The right side member of a 1.36 kg combat robot joins its box to its weapon, skids on the floor either way up and survives 1 m falls; two a year. With x forward from the wheel axle and z from the floor, it carries:
a 7.94 mm weapon bolt at x 93, z 36, and round it a 38 mm disc with a 14 × 1.5 mm spigot;
a 22 mm gearbox at x 0, z 34, its plate on M3 screws 25 × 27 apart;
9.5 mm cross walls at x −38.75 and 52.75, M4 screws at z 26 and 46;
a fork on an M6 screw at x 97, z 8, its 2.5 mm stop pin at x 104.4, z 5;
an M6 crown screw at x 97, z 64;
a switch on M2 screws at x −31.6 and −23.2, z 47;
a guard on M5 at x 58, z 36.
Inside, the battery tray's 3 mm plastic end stands against it from x 12.7 to 47.7, z 13 to 53.3.
The lid (z 59) has M2.5 holes at x −38.75, −11, 20.5 and 37 and M3 at 52.75; the floor plate (z 13), M3 at −38.75, 0 and 52.75. Tyres reach z 68.

Weapon blows and landings both pass through this piece, so I make box side and upright in one, milled from 9.5 mm 6061 plate. At two a year a casting pattern wouldn't pay.

The upright spans z 0 to 72: its foot skids on the floor, and inverted its crown stands above the tyres' 68 mm. The box part is pocketed 7.5 mm deep, leaving a 2 mm skin and 3.5 mm flanges for the lid and floor screws. A land stays full thickness for the switch. Two windows go right through the skin: one behind the wheel, and one of 23.5 × 26 mm that the battery tray's end closes.

Round the 8 mm shaft bore the nose is solid, 15 mm to the front edge. Behind the bore an 8 mm wide half-ring pocket saves weight under the disc, and runs on back toward the foot. It leaves 5.5 mm of wall behind the bore, less at the disc's seat.

Rebates 1.5 mm deep and 9.7 mm wide locate the cross walls along x, so their screws don't carry the shear alone in that direction; the rear rebate runs out at the rail's end and stops its wall only from going forward. Both are open at top and bottom, so up and down the wall screws do carry the shear. The fork's screw is countersunk from inside, clear of the weapon. A matching countersunk hole at z 64 is tapped M6 for the crown screw.

The part in build123d (millimetres):

```python
"""Right rail, lying flat: x as on the robot, y upward from z 36, inner face on z = 0 and outer face on z = 9.5."""

from math import cos, radians, sin
from build123d import *

RIGHT, LEFT = -1, 1
STOCK = 9.5
REAR, FRONT = -43.5, 57.5
MID_Z, BOX_H = 36, 46
REAR_WALL_X, FRONT_WALL_X = REAR + STOCK / 2, FRONT - STOCK / 2
REBATE, REBATE_PLAY = 1.5, 0.2  # locates the cross walls
WALL_SCREW_Z = (-10, 10)
FLANGE, SKIN, POCKET_R = 3.5, 2, 4  # lightening pockets
POCKET_D = STOCK - SKIN
RAIL_POCKET_X = (-32, 46)
RAIL_WINDOW_X, RAIL_WINDOW_H = (20.5, 44), 26
REAR_WINDOW, REAR_WINDOW_AT = (11, 23), (-25, -6.5)  # behind the wheel
PAD_X, PAD_Z = -20, 43  # corner of the land for switch or lamp
WEAPON_X = 93
NOSE_X, CROWN_X, NOSE_FACET, BULGE_R = 107, 88.5, 4, 19
PIVOT_X, PIVOT_DROP = 97, 28
SHAFT_BORE = 8
CRESCENT_R, CRESCENT_W, CRESCENT_SPAN = 13.5, 8, 180  # under the disc, behind the shaft; nose, boss and root are solid
HOLLOW_X, HOLLOW_TOP, HOLLOW_RIM = (63, 88), 8, (7.5, 5)  # the crescent runs on toward the foot; the rim under it is deeper at the root
LID_THREAD, CORNER_THREAD = 2.5, 3
RAIL_HOLES_X = (REAR_WALL_X, -11, 20.5, 37)
BASE_HOLES_X = (REAR_WALL_X, 0, FRONT_WALL_X)
GUARD_SCREW_X = 58
TOOTH_D = 7.94
DISC_SEAT_D = 14
DISC_SEAT_L = 1.7
DOWEL_PRESS = 0.02
CENTRES = 61.8  # from the weapon's axis back to its motor's; used on the left rail only
MOTOR_X = WEAPON_X - CENTRES
LEG_Z = 15
TENSION_TRAVEL = 6
WHEEL_D = 68
AXLE_Z = WHEEL_D / 2
PLATE_SCREWS = (25, 27)
GEARBOX_SEAT = 22.1
PIVOT_HOLE = 6.1
STOP_D, STOP_L, STOP_PROUD, STOP_R, STOP_TURN = 2.5, 8, 1.4, 8, -22  # a hardened pin in the upright, under the fork
SWITCH_X = -27.4
SWITCH_Z = 44
SWITCH_SCREWS = 8.4
SWITCH_SCREW_Z = 3
TAP_DRILL = {2: 1.6, 2.5: 2.05, 3: 2.5, 4: 3.3, 5: 4.2, 6: 5, TOOTH_D: 6.6}
CLEAR = {2: 2.2, 2.5: 2.9, 3: 3.4, 4: 4.5, 5: 5.5, 6: 6.4}
SUNK_HEAD = {3: 6.72, 4: 8.96, 6: 13.44}
EDGE_HOLE = (6, 8)
SWITCH_HOLE = (4.6, 6)
REAM_STOCK, PIN_RUN_OUT = 0.2, 1  # a dowel's hole is drilled smaller and deeper than it is reamed
LEAD_IN = 0.3
UP = (Align.CENTER, Align.CENTER, Align.MIN)
DOWN = (Align.CENTER, Align.CENTER, Align.MAX)


def polar(r, angle):
    return r * cos(radians(angle)), r * sin(radians(angle))


def grid(w, h):
    return [(i * w / 2, j * h / 2) for i, j in ((-1, -1), (1, -1), (1, 1), (-1, 1))]


STOP_AT = (PIVOT_X + polar(STOP_R, STOP_TURN)[0], polar(STOP_R, STOP_TURN)[1] - PIVOT_DROP)
SWITCH_HOLES_X = [SWITCH_X - SWITCH_SCREWS / 2, SWITCH_X + SWITCH_SCREWS / 2]


def bore(d, depth):
    Cylinder(d / 2, depth, align=DOWN, mode=Mode.SUBTRACT)


def sink(d, depth=None):
    depth = depth or d / 2
    Cone(d / 2 - depth, d / 2, depth, align=DOWN, mode=Mode.SUBTRACT)


def tapped(d, thread, drilled):
    bore(d, thread)
    bore(TAP_DRILL[d], drilled)


def dowel_hole(d, depth):
    bore(d - DOWEL_PRESS, depth)
    bore(d - REAM_STOCK, depth + PIN_RUN_OUT)


def facing(origin, normal):
    return Plane(origin, z_dir=normal).location


def pocket(x0, x1, height, r=POCKET_R):
    with BuildSketch() as shape:
        with Locations(((x0 + x1) / 2, 0)):
            RectangleRounded(x1 - x0, height, r)
    return shape.sketch


def rail_outline():
    with BuildSketch() as outline:
        half = [(REAR, BOX_H / 2), (FRONT, BOX_H / 2), (CROWN_X, MID_Z), (NOSE_X, MID_Z)]
        Polygon(*[(x, -y) for x, y in half], *half[::-1], align=None)
        chamfer(outline.vertices().group_by(Axis.X)[-1], NOSE_FACET)
        with Locations((WEAPON_X, 0)):
            Circle(BULGE_R)
        fillet([v for v in outline.vertices() if abs(v.X - NOSE_X) < 0.01 and abs(v.Y) < BULGE_R], POCKET_R)
    return outline.sketch


def rail_pocket():
    with BuildSketch() as shape:
        (x0, x1), h, pad = RAIL_POCKET_X, BOX_H / 2 - FLANGE, PAD_Z - MID_Z
        Polygon((x0, -h), (x1, -h), (x1, h), (PAD_X, h), (PAD_X, pad), (x0, pad), align=None)
        fillet(shape.vertices(), POCKET_R)
    return shape.sketch


def rear_window():
    with BuildSketch() as shape:
        with Locations(REAR_WINDOW_AT):
            RectangleRounded(*REAR_WINDOW, POCKET_R)
    return shape.sketch


def upright_pocket():
    slope = (MID_Z - BOX_H / 2) / (CROWN_X - FRONT)
    with BuildSketch() as shape:
        lower = [(x, rim - BOX_H / 2 - (x - FRONT) * slope) for x, rim in zip(HOLLOW_X, HOLLOW_RIM)]
        Polygon(*lower, *[(x, HOLLOW_TOP) for x in HOLLOW_X[::-1]], align=None)
        fillet(shape.vertices(), POCKET_R)
        with Locations((WEAPON_X, 0)):
            Circle(CRESCENT_R, mode=Mode.SUBTRACT)
        middle = Edge.make_circle(CRESCENT_R, start_angle=180 - CRESCENT_SPAN / 2, end_angle=180 + CRESCENT_SPAN / 2)
        SlotArc(Pos(WEAPON_X, 0) * middle, CRESCENT_W)
    return shape.sketch


def tension_slots():  # on the left rail only, for the weapon motor
    with BuildSketch() as slots:
        with Locations((MOTOR_X, -LEG_Z), (MOTOR_X, LEG_Z)):
            SlotCenterToCenter(TENSION_TRAVEL, CLEAR[4])
    return slots.sketch


def edge_holes(way, places, d, depths=EDGE_HOLE):
    with Locations(*[facing((x, way * BOX_H / 2, STOCK / 2), (0, way, 0)) for x in places]):
        tapped(d, *depths)


hand = RIGHT

with BuildPart() as part:
    extrude(rail_outline(), STOCK)
    extrude(rail_pocket(), POCKET_D, mode=Mode.SUBTRACT)
    extrude(rear_window(), STOCK, mode=Mode.SUBTRACT)
    extrude(upright_pocket(), POCKET_D, dir=(0, 0, 1), mode=Mode.SUBTRACT)
    with Locations((REAR_WALL_X, 0), (FRONT_WALL_X, 0)):
        Box(STOCK + REBATE_PLAY, 2 * MID_Z, REBATE, align=UP, mode=Mode.SUBTRACT)
    if hand == RIGHT:
        extrude(pocket(*RAIL_WINDOW_X, RAIL_WINDOW_H), STOCK, mode=Mode.SUBTRACT)
    else:
        extrude(tension_slots(), STOCK, mode=Mode.SUBTRACT)
    with Locations((0, 0, STOCK)):
        with Locations((WEAPON_X, 0)):
            bore(SHAFT_BORE, STOCK)
            sink(SHAFT_BORE + 2 * LEAD_IN)
        with Locations((0, AXLE_Z - MID_Z)):
            bore(GEARBOX_SEAT, STOCK)
            with Locations(*grid(*PLATE_SCREWS)):
                bore(CLEAR[3], STOCK)
        with Locations(*[(x, y) for x in (REAR_WALL_X, FRONT_WALL_X) for y in WALL_SCREW_Z]):
            bore(CLEAR[4], STOCK)
            sink(SUNK_HEAD[4])
        with Locations((GUARD_SCREW_X, 0)):
            bore(5, STOCK)
        with Locations(STOP_AT):
            dowel_hole(STOP_D, STOP_L - STOP_PROUD)
    with Locations(facing((WEAPON_X, 0, 0), (0, 0, -1))):
        bore(DISC_SEAT_D, DISC_SEAT_L)
        sink(DISC_SEAT_D + 2 * LEAD_IN, DISC_SEAT_L)
    for y, hole in ((-PIVOT_DROP, PIVOT_HOLE), (PIVOT_DROP, 6)):
        with Locations(facing((PIVOT_X, y, 0), (0, 0, -1))):
            bore(hole, STOCK)
            sink(SUNK_HEAD[6])
    with Locations(*[facing((x, SWITCH_Z + SWITCH_SCREW_Z - MID_Z, 0), (0, 0, -1)) for x in SWITCH_HOLES_X]):
        tapped(2, *SWITCH_HOLE)
    edge_holes(1, RAIL_HOLES_X, LID_THREAD)
    edge_holes(1, [FRONT_WALL_X], CORNER_THREAD)
    edge_holes(-1, BASE_HOLES_X, 3)
    if hand == LEFT:
        mirror(about=Plane.XY, mode=Mode.REPLACE)

result = part.part
```
